Design the support that lifts a panelboard's main breaker off the back of its box, so that its face comes level with the other breakers. It must go in from the front, before the breaker.

Datum is the inside of the back, behind the breaker's middle; sizes in mm.
- The back has raised pads, 1.5 high, between 17 and 61 to each side of the middle. Use their holes for 3.9 mm tapping screws at x -57 and x 21, each at y -55 and y 1. The screw heads are 7.4 across.
- The breaker is 105 wide and 165 high, with an insulating sheet under it. The sheet's back lies 23 above the datum. Two M4 screws hold the breaker at x 0, y ±67.
- The branch breakers' pan ends at y -84.

The support takes the breaker's weight and a finger's push on the handle at x 0. We build 5,000 boards a year, for indoor use.

The screw holes in the back aren't symmetrical about the breaker, so neither is this bridge. It is blanked from 1.2 mm steel, bent on the brake and powder-coated. Its top lies 23 mm above the back and is 150 mm long, enough for both breaker screws.

The left foot turns outward. Its screws at x -57 lie outside the breaker's edge at -52.5. The right foot turns inward under the top. Turned outward from the hole at x 21, it would leave the top about 18 mm narrower. As it is, the top runs from x -49.6 to 31.6 and supports the breaker on both sides of the handle. The brake bends the inturned side first. Two 9 mm holes in the top let the right-hand screws and the driver through.

Two 5.4 mm holes take M4 clinch nuts, pressed in from below, so the top stays flat under the insulating sheet.

The model, in OpenSCAD:

```openscad
// Pedestal. Its feet are screwed to the pads of the back; the right one is reached through its top.

$fn = 96;
eps = 0.01;

// enclosure steel and its inside bend radius
SHEET = 1.2;
BEND = 1.2;
TAPPING_HOLE = 4.2;  // for a 3.9 screw
PAD_HIGH = 1.5;
PAD_Z = 403;
PAD_PITCH = 28;
PAD_HOLES_X = [-57, -51, 21, 51, 57];
PEDESTAL_HIGH = 23;
PEDESTAL_WALLS = [-49, 31];
PEDESTAL_TOES = [-64, 16];
PEDESTAL_LONG = 150;
DRIVER_HOLE = 9;
MAIN_Z = 430;
MAIN_FIXING = 67;
CLINCH_HOLE = 5.4;  // for M4
SIDES = [-1, 1];

function polar(start, length, angle) = start + length * [cos(angle), sin(angle)];

function bearing(a, b) = atan2(b[1] - a[1], b[0] - a[0]);

function reversed(points) = [for (i = [len(points) - 1:-1:0]) points[i]];

// Places in the product's front view, as seen from an origin at that height.
function levelled(points, height) = [for (p = points) [p[0], p[1] - height]];

// One edge of a bent strip: side 1 is left of the path, -1 is right.
function edge(path, thickness, radius, side) =
    let (last = len(path) - 1, steps = ceil($fn / 4))
    [for (i = [0:last])
        let (
            before = bearing(path[max(i - 1, 0)], path[max(i, 1)]),
            after = bearing(path[min(i, last - 1)], path[min(i + 1, last)]),
            turn = (after - before + 540) % 360 - 180,
            way = sign(turn),
            centre = polar(path[i], way * (radius + thickness / 2) / cos(turn / 2), before + turn / 2 + 90),
            r = radius + (1 - side * way) * thickness / 2
        )
        each turn == 0
            ? [polar(path[i], side * thickness / 2, before + 90)]
            : [for (k = [0:steps]) polar(centre, r, before - way * 90 + turn * k / steps)]
    ];

// The section of a strip that is bent along a path, with that inside radius.
module band(path, thickness, radius) {
    polygon(concat(edge(path, thickness, radius, -1), reversed(edge(path, thickness, radius, 1))));
}

// Round cutters between two levels.
module discs(diameter, centres, start, end) {
    for (c = centres)
        translate([c[0], c[1], start])
            cylinder(d = diameter, h = end - start);
}

PAD_SCREWS_LEFT = [for (k = SIDES) [PAD_HOLES_X[0], PAD_Z + k * PAD_PITCH]];
PAD_SCREWS_RIGHT = [for (k = SIDES) [PAD_HOLES_X[2], PAD_Z + k * PAD_PITCH]];
PAD_SCREWS = concat(PAD_SCREWS_LEFT, PAD_SCREWS_RIGHT);

PEDESTAL_LEGS = [for (i = [0, 1]) [
    [PEDESTAL_TOES[i], PAD_HIGH + SHEET / 2],
    [PEDESTAL_WALLS[i], PAD_HIGH + SHEET / 2],
    [PEDESTAL_WALLS[i], PEDESTAL_HIGH - SHEET / 2]
]];
PEDESTAL_PATH = concat(PEDESTAL_LEGS[0], reversed(PEDESTAL_LEGS[1]));

module pedestal() {
    difference() {
        rotate([90, 0, 0])
            linear_extrude(height = PEDESTAL_LONG, center = true)
                band(PEDESTAL_PATH, SHEET, BEND);
        discs(CLINCH_HOLE, [for (side = SIDES) [0, side * MAIN_FIXING]], 0, PEDESTAL_HIGH + eps);
        discs(TAPPING_HOLE, levelled(PAD_SCREWS, MAIN_Z), PAD_HIGH - eps, PAD_HIGH + SHEET + eps);
        discs(DRIVER_HOLE, levelled(PAD_SCREWS_RIGHT, MAIN_Z), PEDESTAL_HIGH - SHEET - eps, PEDESTAL_HIGH + eps);
    }
}

pedestal();
```
